Please design the rod between the lift's crank and the lever it swings. It pushes the load up, with 7.1 kN in normal lifting and 14 kN at the drive's current limit.

Take the crank pin as datum. The lever's pin is 170 mm away and parallel. Both pins are hardened, 20 mm in diameter, and leave 12.6 mm between their side faces for the rod. The rod turns slowly to and fro on the lever's pin. On the crank's pin it turns through about 150 degrees each stroke.

When the crank folds back, the rod passes through its fork. So it must stay within 19 mm of the crank pin's centre, and from 25 to 65 mm along it, where the fork ends, within 11.5 mm of the line between the pins.

No one will grease these joints. The robot works indoors, and we build 1,000 a year with one rod each.

A rod that only pushes between two pins can be a flat plate. I cut it by laser from S355 and face both sides to 12 mm, which leaves 0.3 mm of play on each side in the 12.6 mm gaps.

Both eyes are bored to 23 mm for dry PTFE-lined bushes, since nobody will grease them. At 14 kN a bush sees 14,000 / (20 × 12) = 58 MPa. The eyes have a radius of 18 mm, so 6.5 mm of steel surrounds each bush and the crank's fork is cleared by 1 mm. They are reamed in one set-up, which keeps the bores parallel and the 170 mm true.

The shank is 22 mm wide, half a millimetre inside its limit on each side. Its section of 22 × 12 mm carries 14 kN at 53 MPa, and over 170 mm it is far from buckling. Fillets of 20 mm lead into the eyes. The rod is zinc plated.

The model, in build123d:

```python
"""Drive rod."""

from build123d import *

PLATE = 12
EYE_R = 18
ROD_W = 22
DRIVE_ROD = 170
BUSH_D = 23


def rounds(points, d, z0, z1, plane=Plane.XY, mode=Mode.ADD):
    with BuildSketch(plane.offset(z0)) as sketch:
        with Locations(*points):
            Circle(d / 2)
    extrude(sketch.sketch, z1 - z0, mode=mode)


def holes(points, d, z0, z1, plane=Plane.XY):
    rounds(points, d, z0, z1, plane, Mode.SUBTRACT)


def lead_ins(points, d, z, size=0.5, plane=Plane.XY):
    """Chamfers the mouths of holes in a face at z that looks along the plane's normal."""
    with Locations(*[plane * Pos(x, y, z - size / 2) for x, y in points]):
        Cone(d / 2, d / 2 + size, size, mode=Mode.SUBTRACT)


length = DRIVE_ROD
width = ROD_W

eyes = [(0, 0), (length, 0)]
with BuildPart() as part:
    with BuildSketch() as side:
        with Locations((length / 2, 0)):
            Rectangle(length, width)
        with Locations(*eyes):
            Circle(EYE_R)
        fillet([v for v in side.vertices() if abs(v.Y) > 1], 20)
    extrude(amount=PLATE)
    holes(eyes, BUSH_D, 0, PLATE)
    lead_ins(eyes, BUSH_D, PLATE)

result = part.part
```
